The job is a standing axle for the return pulley of a belt drive. The pulley comes with its own bearings, bore 12 mm, and its inner rings span 12.5 mm each side of the middle. Beyond them, one support block per side holds the axle in a 12 mm bore, from 12.5 to 27.3 mm. A cover plate closes each side at 27.5 mm.

An M4 adjusting screw crosses each block at 17.2 mm from the middle, square to the axle and straight through its centreline, along the direction of the belt's pull. The screws must pass.

The belt pulls with up to 620 N at mid-length. The axle may neither turn nor wander sideways. It is pushed in by hand from one side. Make 1,200 a year.

Since the adjusting screws must cross the axle anyway, they can also hold it. Two 4.5 mm holes at ±17.2 mm let the M4 screws through and stop the axle turning or sliding, so it needs no clips, flats or threads.

It is a plain C45 bar turned to 11.97 mm, which slides into 12 mm bores by hand, with 0.5 mm chamfers to start it. A length of 54 mm fills the blocks and stays 0.5 mm from each cover plate.

The holes lie in the plane of bending, so I checked them at the worst support, the axle's very ends. There, 310 N × 27 mm gives 50 MPa at the middle. At the holes, 310 N × 9.8 mm on the remaining section gives about 40 MPa. C45 carries that easily.

The part in CadQuery (millimetres):

```python
"""Idler axle."""

import cadquery as cq

CLEAR = {3: 3.4, 4: 4.5, 5: 5.5}
LEAD_IN = 0.5
SHAFT_D = 12.0
AXLE_D, AXLE_L = 11.97, 54.0
JACK_Y = 17.2

holes = (
    cq.Workplane("YZ")
    .workplane(offset=SHAFT_D / 2)
    .pushPoints([(0, -JACK_Y), (0, JACK_Y)])
    .circle(CLEAR[4] / 2)
    .extrude(-SHAFT_D)
)

result = (
    cq.Workplane("XY")
    .cylinder(AXLE_L, AXLE_D / 2)
    .edges("%CIRCLE")
    .chamfer(LEAD_IN)
    .cut(holes)
)
```
